- Fixed tailplane of a twin-boom drone, holding the elevator and its servo.
- Datum: x from the centre line to the left, y aft from the wing's datum, z = 0 on the top face.
- Fins, 5 mm thick, have inner faces at x = ±65.5. Their slots, and mortises 3 mm deep in the booms behind them, take tabs at y 279.9 to 316.1, 10.2 mm high.
- The elevator is taped to the rear edge at y = 323.
- A servo cradle enters from below: x 5.9 to 32.3, y 276.7 to 309.1, its top at z = -4.2. Four 4.4 mm posts rise at x = 8.3 and 17.8, y = 282.3 and 291.8, to a plate on top that clamps the skin.
- The servo arm, 2 mm thick, swings fore and aft through the top at x = 4.5, y = 287.
- A connector of 8 × 4 × 6.8 mm lies at x = 48, y = 287, with its lead leaving to the left.
- Load: 8 N down near the rear edge. 300 a year.

The tabs locate the whole tail, so outline accuracy matters most. A die cuts it from 10 mm foam board, and a router then sinks the pockets from below.

Each tab is 36 mm long and reaches x = 73.2, through the fin and 2.7 mm into the boom. That squares the tail without a jig.

The servo pocket is 32.3 × 33.6 mm and 5.8 mm deep. It leaves a 4.2 mm skin for the plate to clamp, with four 4.8 mm post holes and a 3.8 × 14.3 mm window for the arm. A slot 4.4 mm wide takes the connector and lead out to the left.

Behind the pocket a solid strip 13.3 mm wide remains. If it alone carried 8 N in the middle of the 131 mm span, it would see 1.2 MPa. I'd confirm that with a load test.

CAD program (build123d, mm):

```python
"""Stabiliser. x and y run as in the brief, but the top face lies at z = 42 here, not at z = 0."""

from build123d import *

BOARD = 5  # white foam board of booms, fins, tip plates and elevator
ROOT_X = 70.5  # side of the centre body, inner face of a boom
ROUTED_R = 1.7  # corners of routed pockets
LEAD_SOCKET = (8, 4, 3.05)
FIN_X = ROOT_X - BOARD
STAB = (273, 323, 42, 10)  # leading edge, hinge, top, thickness
STAB_TAB = (280, 316)
TAB_DEEP = 3
TAIL_LEAD_Y = 287
TAIL_WAYS = 3
SERVO_L, SERVO_W, SERVO_H, SERVO_NEAR = 23.7, 11.5, 20, 6
SERVO_EARS = 32
SERVO_TOWER = 3.8
ARM_T = 2
ARM_HUB = 2.7
SERVO_BASE = -(SERVO_H + SERVO_TOWER + 0.3 + ARM_HUB)
SERVO_MID = SERVO_L / 2 - SERVO_NEAR
SERVO_DEPTH = 11  # shaft below its plate
CRADLE_T = 1.2
POST_D = 4.4
SQUEEZE = 0.3
TAIL_SERVO = (5.5, TAIL_LEAD_Y, STAB[2] - SERVO_DEPTH - SQUEEZE)
TAIL_PLATE = (9.5, 9.5, 2.6)
PLATE_SCREW_X = -2.8
PITCH = 1.25
SIDES = (1, -1)


def rounded(corners):
    """A face through corners (u, v, radius)."""
    with BuildSketch() as face:
        with BuildLine():
            Polyline(*[c[:2] for c in corners], close=True)
        make_face()
        for u, v, r in corners:
            if r:
                fillet(face.vertices().sort_by_distance((u, v, 0))[0], r)
    return face.sketch


def both(half):
    """Points of half an outline, and their mirror images."""
    return [*half, *[(-p[0], *p[1:]) for p in half[::-1]]]


def prism(sketch, plane, length):
    with BuildPart() as solid:
        with BuildSketch(plane):
            add(sketch)
        extrude(amount=length, dir=plane.z_dir)
    return solid.part


def socket_height(ways):
    return LEAD_SOCKET[2] + ways * PITCH


def plate_screws(plate):
    return [(PLATE_SCREW_X - k * plate[0], side * plate[1] / 2) for k in (0, 1) for side in SIDES]


SERVO_ROOM = (SERVO_BASE - 1, ARM_T + 2.5, SERVO_MID - SERVO_EARS / 2 - 0.8, SERVO_MID + SERVO_EARS / 2 + 0.8)  # x and y from the shaft
SERVO_ROOF, POST_HOLE = SERVO_W / 2 + 0.15 + CRADLE_T, POST_D + 0.4


def arm_window(plate):
    return -0.9, ARM_T + 0.9, -plate[1] / 2 - 2.4, plate[1] / 2 + 2.4


def stabiliser_corners():
    tab = ROOT_X + TAB_DEEP - 0.3
    return both([(FIN_X, STAB[0], 0), (FIN_X, STAB_TAB[0], 0), (tab, STAB_TAB[0], 0), (tab, STAB_TAB[1], 0), (FIN_X, STAB_TAB[1], 0), (FIN_X, STAB[1], 0)])


def stabiliser_pockets():
    """Routed from below, for the servo, its lead and its arm: x from, to, y from, to, height of the floor."""
    x, y, z = TAIL_SERVO
    placed = lambda x0, x1, y0, y1: (x - x1, x - x0, y + y0, y + y1)
    return [(*placed(*SERVO_ROOM), z + SERVO_ROOF), (x - SERVO_BASE - 4, FIN_X - 1, y - 2.2, y + 2.2, TAIL_SOCKET_Z + socket_height(TAIL_WAYS) / 2),
            (*placed(*arm_window(TAIL_PLATE)), STAB[2] + 0.3)]


TAIL_SOCKET_Z = STAB[2] - STAB[3] + 0.6 + socket_height(TAIL_WAYS) / 2
TAIL_POSTS = [(TAIL_SERVO[0] - u, TAIL_SERVO[1] + v) for u, v in plate_screws(TAIL_PLATE)]

with BuildPart() as stab:
    add(prism(rounded(stabiliser_corners()), Plane.XY.offset(STAB[2]), -STAB[3]))
    for x0, x1, y0, y1, floor in stabiliser_pockets():
        with BuildSketch(Plane.XY.offset(floor)):
            with Locations(((x0 + x1) / 2, (y0 + y1) / 2)):
                RectangleRounded(x1 - x0, y1 - y0, ROUTED_R)
        extrude(amount=-STAB[3] - 1, mode=Mode.SUBTRACT)
    with Locations(*[(x, y, STAB[2]) for x, y in TAIL_POSTS]):
        Hole(POST_HOLE / 2)

result = stab.part
```
